A glass sampling tube is closed at each end by a screw cap, opened and shut by hand; 6,000 caps are needed a year. Measured from the glass rim, the neck has a GL45 round thread, 45 x 4 mm with a root of about 42 mm, from 3.5 to 14.5 mm, and a glass bead starts at 22 mm. The rim is flat between 35.6 and 39.9 mm diameter. The cap must hold a soft disc, 43 mm across and 3.25 mm thick with its facing, keep hold of it on opening, and squeeze it by 0.5 mm on the rim. It must come free within three turns and bear 2 N·m, steam at 121 °C and dry air at 180 °C. If left tight in steam by mistake, it sees 2.4 bar from inside. The closed tube lies in a slot 60 mm wide.

Dry heat at 180 °C rules out polypropylene, so the cap is moulded in PBT with 30% glass. That is too stiff to strip off a threaded core, so the core unscrews while twelve notches in the mouth hold the cap still.

The inside narrows step by step towards the roof. The 42.2 mm pocket grips the 43 mm disc and lies under the 42.3 mm thread crests, so the core can leave and the disc cannot drop out. A ring 2 mm wide and 0.5 mm high squeezes the disc over the rim's flat.

The threads overlap by 10 mm, or 2.5 turns. At 26 mm high, the cap ends 20.25 mm behind the rim, short of the bead.

The roof is 2.5 mm thick: at 2.4 bar it sees about 0.75 x 0.24 x (21.1/2.5)² = 13 MPa. The skirt keeps 2.2 mm between its 36 grip ribs. A 0.3 mm dimple sinks the gate scar.

The part in FreeCAD (millimetres):

```python
"""Cap; z runs from its mouth to its top.

The closed neck's rim lies at SEAL_AT, and THREAD_FROM is measured from that rim back towards the mouth.
"""

import FreeCAD as App
import Part
from FreeCAD import Vector
import math

THREAD_D, PITCH = 45, 4  # a round right-hand thread with 0.6 of play, drawn plain at one diameter
THREAD_FROM = 3.5
TURNS = 2.5  # from sealed to free
RIM_D = 41.5
BORE_D = 34
CAP_H, TOP_ROUND = 26, 1.2
ROOF, INSIDE_ROUND = 2.5, 0.7
BAND_D, BAND_H, BAND_ROUND, FOOT_ROUND = 54, 5.5, 0.5, 0.3
SKIRT_D, DRAFT = 50.2, 1.5
RIBS, RIB_D, RIB_R, RIB_ROOT = 36, 52, 1.5, 0.8  # RIB_D: over the crests, at the band
RECESS_D = 48
NOTCHES, NOTCH_W, NOTCH_D = 12, 6, 50
NOTCH_DEPTH, ENTRY_D = 3, 46
DIMPLE_R, DIMPLE_DEPTH = 8, 0.3
POCKET_D, POCKET_DEPTH = 42.2, 2.5  # grips the silicone; under the thread's crests of 42.3, so the core unscrews
RING_W, SQUEEZE = 2, 0.5  # ring under the roof that presses the liner onto the rim
LINER_T = 3
FACING_T = 0.25
CEILING = CAP_H - ROOF
SEAL_AT = CEILING - LINER_T - FACING_T
CAP_THREAD_FROM = SEAL_AT - THREAD_FROM - TURNS * PITCH
CAP_THREAD_TO = SEAL_AT - SQUEEZE
SEAL_R = (RIM_D + BORE_D) / 4
SLOPE = math.tan(math.radians(DRAFT))

ORIGIN = Vector(0, 0, 0)
AXIS = Vector(0, 0, 1)


def section(rows):
    """A closed half section in the XZ plane, with its corners rounded."""
    points = [Vector(row[0], 0, row[1]) for row in rows]
    corners = []
    for i, row in enumerate(rows):
        corner = points[i]
        if len(row) < 3:
            corners.append([corner])
            continue
        radius = row[2]
        back = (points[i - 1] - corner).normalize()
        ahead = (points[(i + 1) % len(points)] - corner).normalize()
        half = back.getAngle(ahead) / 2
        inward = (back + ahead).normalize()
        setback = radius / math.tan(half)
        middle = corner + inward * (radius / math.sin(half) - radius)
        corners.append([corner + back * setback, middle, corner + ahead * setback])
    edges = []
    for i, corner in enumerate(corners):
        if len(corner) == 3:
            edges.append(Part.Arc(*corner).toShape())
        edges.append(Part.makeLine(corner[-1], corners[(i + 1) % len(corners)][0]))
    return Part.Face(Part.Wire(edges))


def polar(radius, angle):
    """A point in the XY plane, with its angle in degrees."""
    return Vector(radius * math.cos(math.radians(angle)), radius * math.sin(math.radians(angle)), 0)


def drafted(arcs, z, height):
    """A solid that narrows upwards from an outline of arcs and the lines between them.

    An arc is its centre, its radius (negative where hollow) and the angles of its outward normal at both ends.
    """

    def foot(arc, angle):
        return arc[0] + polar(arc[1], angle) + Vector(0, 0, z)

    def head(arc, angle):
        return arc[0] + polar(arc[1] - height * SLOPE, angle) + Vector(0, 0, z + height)

    faces = []
    for arc, following in zip(arcs, arcs[1:] + arcs[:1]):
        centre, _, start, end = arc
        low = min(start, end)
        side = Part.makeLine(foot(arc, low), head(arc, low))
        faces.append(side.revolve(centre, AXIS, abs(end - start)))
        a, b = foot(arc, end), foot(following, following[2])
        if a.distanceToPoint(b) > 1e-6:
            c, d = head(following, following[2]), head(arc, end)
            faces.append(Part.Face(Part.makePolygon([a, b, c, d, a])))
    ends = []
    for level in (z, z + height):
        edges = [e for f in faces for e in f.Edges if abs(e.CenterOfMass.z - level) < 1e-6]
        ends.append(Part.Face(Part.Wire(edges)))
    return Part.makeSolid(Part.makeShell(faces + ends))


grip_h = CAP_H - BAND_H

# Skirt and grip ribs, rounded over at the top
rib_at = RIB_D / 2 - RIB_R
root_at = SKIRT_D / 2 + RIB_ROOT
root_angle = math.degrees(
    math.acos((root_at**2 + rib_at**2 - (RIB_R + RIB_ROOT) ** 2) / (2 * root_at * rib_at))
)
root = polar(root_at, root_angle)
crest_angle = math.degrees(math.atan2(root.y, root.x - rib_at))
step = 360 / RIBS
grip = []
for i in range(RIBS):
    a = i * step
    grip += [
        (polar(root_at, a - root_angle), -RIB_ROOT, a - root_angle, a - crest_angle),
        (polar(rib_at, a), RIB_R, a - crest_angle, a + crest_angle),
        (polar(root_at, a + root_angle), -RIB_ROOT, a + crest_angle, a + root_angle),
        (ORIGIN, SKIRT_D / 2, a + root_angle, a + step - root_angle),
    ]
cap = drafted(grip, BAND_H, grip_h)
crown = [(0, 0), (BAND_D / 2, 0), (RIB_D / 2 - grip_h * SLOPE, CAP_H, TOP_ROUND), (0, CAP_H)]
cap = cap.common(section(crown).revolve(ORIGIN, AXIS, 360))

# Smooth band at the mouth
band = [(0, 0), (BAND_D / 2, 0, BAND_ROUND), (BAND_D / 2 - BAND_H * SLOPE, BAND_H, BAND_ROUND), (0, BAND_H)]
cap = cap.fuse(section(band).revolve(ORIGIN, AXIS, 360)).removeSplitter()
shoulder = [e for e in cap.Edges if abs(e.CenterOfMass.z - BAND_H) < 1e-3 and e.Length < BAND_D]
cap = cap.makeFillet(FOOT_ROUND, shoulder)

# Recess, entry, GL45 thread, liner pocket and pressure ring: each is narrower than the one before
room = [
    (0, 0),
    (RECESS_D / 2, 0),
    (RECESS_D / 2 - NOTCH_DEPTH * SLOPE, NOTCH_DEPTH, FOOT_ROUND),
    (ENTRY_D / 2, NOTCH_DEPTH),
    (ENTRY_D / 2 - NOTCH_DEPTH * SLOPE, CAP_THREAD_FROM - 1, INSIDE_ROUND),
    (THREAD_D / 2, CAP_THREAD_FROM),
    (THREAD_D / 2, CAP_THREAD_TO, INSIDE_ROUND),
    (POCKET_D / 2, CEILING - POCKET_DEPTH),
    (POCKET_D / 2, CEILING, INSIDE_ROUND),
    (SEAL_R + RING_W / 2 + SQUEEZE / 2, CEILING, FOOT_ROUND),
    (SEAL_R + RING_W / 2, CEILING - SQUEEZE),
    (SEAL_R - RING_W / 2, CEILING - SQUEEZE),
    (SEAL_R - RING_W / 2 - SQUEEZE / 2, CEILING, FOOT_ROUND),
    (0, CEILING),
]
cap = cap.cut(section(room).revolve(ORIGIN, AXIS, 360))

# Notches in the band, which hold the cap while the mould's core unscrews
outer = NOTCH_D / 2 - INSIDE_ROUND
inner = NOTCH_D / 2 - NOTCH_W + INSIDE_ROUND
side = NOTCH_W / 2 - INSIDE_ROUND
notch = drafted(
    [
        (Vector(outer, -side, 0), INSIDE_ROUND, -90, 0),
        (Vector(outer, side, 0), INSIDE_ROUND, 0, 90),
        (Vector(inner, side, 0), INSIDE_ROUND, 90, 180),
        (Vector(inner, -side, 0), INSIDE_ROUND, 180, 270),
    ],
    0,
    NOTCH_DEPTH,
)
notch = notch.makeFillet(FOOT_ROUND, [e for e in notch.Edges if abs(e.CenterOfMass.z - NOTCH_DEPTH) < 1e-3])
notches = [notch.rotated(ORIGIN, AXIS, i * 360 / NOTCHES) for i in range(NOTCHES)]
cap = cap.cut(notches).removeSplitter()

# Dimple that sinks the gate's scar
cap = cap.cut(Part.makeSphere(DIMPLE_R, Vector(0, 0, CAP_H + DIMPLE_R - DIMPLE_DEPTH)))

result = cap
Part.show(result)
```
